- Top plate of the box at each end of a gantry's crossbeam. Fitters work through it.
- Datum: the box's middle; x along the beam.
- Upright plates surround it, with clear distances of 700 in x and 980 in y. Three rise above it; the one toward mid-span ends level with its top.
- Below stand two motors with flanges 192 square, at x = -50, y = ±190. They are lifted out upward.
- Eight M20 screws, heads 30 across, lie below at x = -295 and 225, y = ±120 and ±300, and are tightened from above.
- A thin lid, 690 x 920, lies on top, held by M8 screws in its corners, 15 in from each edge.
- Someone may stand on the rim: 1 kN.
- Made: 12 a year.

This is really a frame round a hole. The M20 heads at x = -295 reach out to 310, so the opening must be wider than 620; I make it 640 x 860. The motors then pass with plenty of room.

That leaves rims of only 30 along two sides and 60 along the others, so I use 20 mm S235 plate. It also gives the lid's M8 threads two and a half diameters. The lid laps the opening by 25 and 30.

The opening's corners have a radius of 60. The lid's screws sit just there, at x = ±330 and y = ±445, and the radius leaves 38 mm of plate between thread and opening.

The outline fills the box, 700 x 980, and is welded in. The four holes are made after welding, so that heat can't pull them away from the lid's.

CAD program (CadQuery, mm):

```python
"""Beam roof."""

import cadquery as cq

EDGE_BREAK = 0.3
SKIN = 20
BEAM_HALF = 3000
BEAM_D = 1020
SLOT_END = 2260
ROOF_WELL = (640, 860)
ROOF_LID = (690, 920, 4)
BEAM_INSIDE = BEAM_D / 2 - SKIN
BOX_L = BEAM_HALF - 2 * SKIN - SLOT_END

ROOF_SCREWS = (ROOF_LID[0] - 30, ROOF_LID[1] - 30)

well = cq.Workplane("XY").rect(*ROOF_WELL).extrude(SKIN).edges("|Z").fillet(60)

# The edges on both faces of the plate are broken, without those of its drilled holes.
roof = (
    cq.Workplane("XY")
    .rect(BOX_L, 2 * BEAM_INSIDE)
    .extrude(SKIN)
    .cut(well)
    .faces("|Z")
    .edges()
    .chamfer(EDGE_BREAK)
    .faces(">Z")
    .workplane(origin=(0, 0, SKIN))
    .rect(*ROOF_SCREWS, forConstruction=True)
    .vertices()
    .hole(8)
)

result = roof
```
